The chassis tub of a tracked demolition robot is closed at the front by a removable 3 mm hatch on a foam gasket. Two side ledges carry the gasket, but nothing yet supports it along the hatch's rear edge.

- Bridge the 240 mm between the ledges, which are 6 mm thick.
- Lie against the front edge of the tub's 12 mm top plate. The gasket's seat is 5 mm below the top plate's upper face, level with the ledges.
- The gasket is 3 mm thick and is squeezed to 2.
- Project little into the opening: the drive motors go in through it.
- Load: gasket pressure only. Dust and rain outside.
- The tub is welded and painted as one.
- 50 a year.

The gasket lies on the ledges at both sides, but has no land along the rear edge between them. A plain strip closes that gap, laser-cut from S355 and welded to both ledges and to the top plate's edge. The seams run unbroken along the underside, since a bead on top would stand in the gasket's seat.

It is 240 mm long, to butt against the ledges, and 6 mm thick like them, so the three pieces can be set level from above or below and the gasket sees no step. Its upper face lies 5 mm below the top plate's: 2 mm for the squeezed foam and 3 for the hatch, which then finishes flush.

The width is 14 mm. That gives the foam a land more than four times its own thickness and takes only 14 mm from the opening that the motors need. The strip has no holes, since each would be a leak path. It is painted with the tub.

CAD program (build123d, mm):

```python
"""Hatch sill. z = 0 is its underside, 11 below the top plate's upper face; the top plate's front edge is at x = -256, and the front of the tub is toward -x."""

import math
from build123d import *

TUB_Y = 150
TUB_T = 6
TUB_IN = TUB_Y - TUB_T
HATCH_END = -256
LEDGE_W = 24
HATCH_SILL_W = 14


def outline(corners):
    """A face through corners; a third number rounds that corner."""
    runs = []
    for before, corner, after in zip(corners[-1:] + corners[:-1], corners, corners[1:] + corners[:1]):
        at = Vector(*corner[:2])
        back, on = ((Vector(*p[:2]) - at).normalized() for p in (before, after))
        half, radius = math.radians(back.get_angle(on)) / 2, corner[2] if len(corner) > 2 else 0
        reach = radius / math.tan(half)
        runs.append((at + back * reach, at + (back + on).normalized() * (radius / math.sin(half) - radius), at + on * reach) if radius else (at, None, at))
    edges = []
    for (start, crown, end), following in zip(runs, runs[1:] + runs[:1]):
        if crown is not None:
            edges.append(Edge.make_three_point_arc(start, crown, end))
        if (following[0] - end).length > 1e-6:
            edges.append(Edge.make_line(end, following[0]))
    return enclosed(edges)


def enclosed(edges):
    face = Face(Wire(edges))
    return face if face.normal_at().Z > 0 else -face


def rectangle(x0, x1, y0, y1, radius=0):
    return outline([(x0, y0, radius), (x1, y0, radius), (x1, y1, radius), (x0, y1, radius)])


with BuildPart() as sill:
    extrude(rectangle(HATCH_END - HATCH_SILL_W, HATCH_END, LEDGE_W - TUB_IN, TUB_IN - LEDGE_W), TUB_T)

result = sill.part
```
